Each horizontal axis of a bench robot has a toothed belt that runs round an idler. This part holds the idler's axle from behind a web and shifts it to tighten the belt.

Datum: idler axis and the web's rear face; x points away from the motor.
- Web 5.5 mm thick, with a slot 32 × 10.2 mm along x, corner radius 3.4, centred on the axis.
- The axle's flange sits on the web's front. Its spigot, 6.95 mm in diameter, ends 2.5 mm behind the rear face and has an M4 thread in its end.
- Adjustment ±3 mm by an M4 screw from +x, 6 mm behind the web: at y = 0 on one axis, y = 9 on the other.
- Flat room behind the web: x −26 to 30, y −14 to 19, corner radius 11.
- Belt pull on the axle up to 220 N; the setting must hold, and is locked from behind.
- 1,600 a year.

The belt's pull must be held by friction, so the part and the axle's flange clamp the web between them. An M4 screw at 2.5 N m gives 2.5/(0.2 × 0.004) = 3.1 kN. Two faces at 0.15 then hold 940 N against 220 N.

The body is 36 × 25 × 12 mm, milled from 6061-T6. A tongue of 26 × 10 mm guides it in the slot with 0.2 mm of play and leaves 3 mm of travel each way. It is 5 mm high, 0.5 less than the web, so the flange bears on the web and not on the tongue. The spigot's seat is 7 mm wide and 8 deep, and a 4.5 mm hole for the screw runs on through.

Both jack threads, at y = 0 and y = 9, are in every piece, so one part serves both axes. The drill hole at y = 0 stops about 2 mm short of the screw's hole.

The model, in CadQuery:

```python
"""Tensioner. Slides behind the web with its greased tongue in the slot. A level jack screw draws it, and the idler's screw locks it from behind."""

import cadquery as cq

PITCH = {3: 0.5, 4: 0.7, 5: 0.8, 8: 1.25}
CLEARANCE = {3: 3.4, 4: 4.5, 5: 5.5, 8: 9}
LEAD_IN = 0.4
SPIGOT_SEAT = 7
SPIGOT_L = 8
TENSIONER_X = (-14, 22)
TENSIONER_Y = (-10, 15)
TENSIONER_T = 12
TONGUE_L = 26
TONGUE_W = 10
TONGUE_H = 5
TONGUE_R = 3.2
JACK_Y = (0, 9)
JACK_THREAD = 15


def tapped(wp, points, m, depth):
    """Blind threads with their tap drill running on."""
    return (
        wp.pushPoints(points)
        .hole(m, depth)
        .pushPoints(points)
        .hole(m - PITCH[m], depth + 4 * PITCH[m])
    )


def block(x, y, z):
    """A box between the given limits."""
    return cq.Workplane("XY", origin=(x[0], y[0], z[0])).box(
        x[1] - x[0], y[1] - y[0], z[1] - z[0], centered=False
    )


tongue = (
    cq.Workplane("XY")
    .rect(TONGUE_L, TONGUE_W)
    .extrude(TONGUE_H)
    .edges("|Z")
    .fillet(TONGUE_R)
    .faces(">Z")
    .chamfer(LEAD_IN)
)

part = (
    block(TENSIONER_X, TENSIONER_Y, (-TENSIONER_T, 0))
    .union(tongue)
    .copyWorkplane(cq.Workplane("XY", origin=(0, 0, TONGUE_H)))
    .pushPoints([(0, 0)])
    .cboreHole(CLEARANCE[4], SPIGOT_SEAT, SPIGOT_L)
)

jack_face = cq.Workplane("YZ", origin=(TENSIONER_X[1], 0, -TENSIONER_T / 2))
part = tapped(part.copyWorkplane(jack_face), [(y, 0) for y in JACK_Y], 4, JACK_THREAD)

result = part
```
